The top of a black valve knob needs a face that covers the spindle's end and frames a view of the green flag beneath, which shows that the valve is shut. The face is glued, its window in line with the well, into a recess 30.3 mm across and 0.5 mm deep, with the spindle's end 0.1 mm below the recess floor; from the knob's axis, a viewing well cut through the knob runs from 6.5 to 14.5 mm radius and spans 85° with rounded ends. The flag stays still while the knob makes its half turn, spans 80° centred on the well when shut, and has a green hub of 7.25 mm radius that must not show from straight above; hands touch and wipe the face indoors, and 2,400 are needed a year.

Left bare, the well would mislead. It spans 85° over an 80° flag, so a shut valve would show gaps at both ends, and the green hub would peep out at the inner edge of an open one. The face corrects both with a smaller window.

The window is a curved slot 6 mm wide on a 10.5 mm radius, spanning 73° with its round ends. When shut, the flag covers it with about 3° to spare at each end. Its inner edge lies at 7.5 mm radius, which hides the hub by 0.25 mm. The well's own edge stays 1 mm out of sight all round.

Polycarbonate film is tough enough for hands and wiping, and laser cutting makes the outline and slot without a die. White sets off the green flag against the black knob. At 0.5 mm thick the disc lies flush, so no edge catches a finger, and its 30 mm diameter drops into the recess with 0.15 mm all round.

CAD program (CadQuery, mm):

```python
"""Face disc."""

import math

import cadquery as cq

FACE_D, FACE_T = 30, 0.5
WINDOW_R = 10.5
WINDOW_W = 6
WINDOW_ARC = 40


def polar(r, angle):
    a = math.radians(angle)
    return (r * math.cos(a), r * math.sin(a))


def window(width, turn=90):
    start, end = turn - WINDOW_ARC / 2, turn + WINDOW_ARC / 2
    inner, outer = WINDOW_R - width / 2, WINDOW_R + width / 2

    # tips of the round ends
    (sx, sy), (ex, ey) = polar(WINDOW_R, start), polar(WINDOW_R, end)
    (sdx, sdy), (edx, edy) = polar(width / 2, start - 90), polar(width / 2, end + 90)

    return (
        cq.Workplane("XY")
        .moveTo(*polar(outer, start))
        .threePointArc(polar(outer, turn), polar(outer, end))
        .threePointArc((ex + edx, ey + edy), polar(inner, end))
        .threePointArc(polar(inner, turn), polar(inner, start))
        .threePointArc((sx + sdx, sy + sdy), polar(outer, start))
        .close()
    )


face = (
    cq.Workplane("XY")
    .circle(FACE_D / 2)
    .extrude(FACE_T)
    .cut(window(WINDOW_W).extrude(FACE_T))
)

result = face
```
